Insulate the flat metal roof of a plate reader's chamber: 40 °C inside, with the room at 18 °C. A 50 W heater has to cover all losses. The roof is 333 x 206.4 mm; dimensions run from its left front corner, x right, y back.

Keep clear of these:
- four screw heads, 5.6 mm across, at x 4 and 329, y 17.7 and 174.7
- nine upright 1.6 mm fibres in 3 mm ferrules, at x 202 from y 12.7 to 134.2, which shift 2.25 mm either way along y. They pass through a 12 mm wide slot in the roof, and an 8 mm end piece is threaded through at assembly
- a cuvette holder, x 244.8 to 300.8, y 55.7 to 91.7
- its 6 mm drain hose, at x 278, which runs from the holder to the front edge just above the roof

Light must not enter round the fibres more than necessary. One goes into each of 1,000 instruments a year.

A flat blanket with a few openings suits die cutting: one stroke makes the outline and every cut-out, and the fitter bonds it down.

I take 5 mm of foam. With a conductivity of about 0.04 W/mK, 0.04 x 0.313 x 0.201 / 0.005 gives 0.5 W/K, or 11 W at a difference of 22 K. The heater can carry that.

The sheet is 313 x 201 mm. It stops 10 mm short of each end of the roof, so the screw heads stay free and the hood can come off with its foam in place.

Over the fibres I cut a slot only 5 mm wide. It covers most of the 12 mm opening in the metal, yet leaves the ferrules 1 mm a side. The 8 mm end piece still goes through, because the foam gives way.

The holder's opening is 58 x 38 mm, 1 mm clear all round. A 10 mm channel from there to the front edge lets the drain hose lie low.

The model, in OpenSCAD:

```openscad
// Roof foam. The roof's left front corner is at x -207, y -162.7; its top face is z = 0.

$fn = 96;

eps = 0.01;
lid_x = [20.6, 111];
port_x = (lid_x[0] + lid_x[1]) / 2;
lane = -60;  // middle of the eight evenly spaced fibres
chamber_x = [-199, 118];
chamber_y = [-161, 42];
foam_t = 5;
head_x = -5;
post_y = -90;
channels = [for (k = [0:7]) 9 * k - 31.5];  // SBS rows, pitch 9
cuvette_y = -95;
drain_at = [5.3, -12, 4.5];

function span(middle, size) = [middle - size / 2, middle + size / 2];

function grown(ends, by) = [ends[0] - by, ends[1] + by];

// A rectangle with corners r, extruded from z[0] to z[1].
module block(x, y, z, r = 0) {
    translate([x[0], y[0], z[0]])
        linear_extrude(height = z[1] - z[0])
            if (r > 0)
                translate([r, r])
                    offset(r = r)
                        square([x[1] - x[0] - 2 * r, y[1] - y[0] - 2 * r]);
            else
                square([x[1] - x[0], y[1] - y[0]]);
}

fibre_slot_y = [lane + post_y - 5, lane + channels[7] + 7];  // the bundle's free ends pass through it
through = [-eps, foam_t + eps];

difference() {
    block(grown(chamber_x, -2), grown(chamber_y, -1), [0, foam_t], 3);
    block(span(head_x, 5), fibre_slot_y, through, 1.5);
    block(span(port_x, 58), [cuvette_y - 13, cuvette_y + 25], through, 2);
    block(span(port_x + drain_at[0], 10), [chamber_y[0], cuvette_y], through);  // for the drain hose
}
```
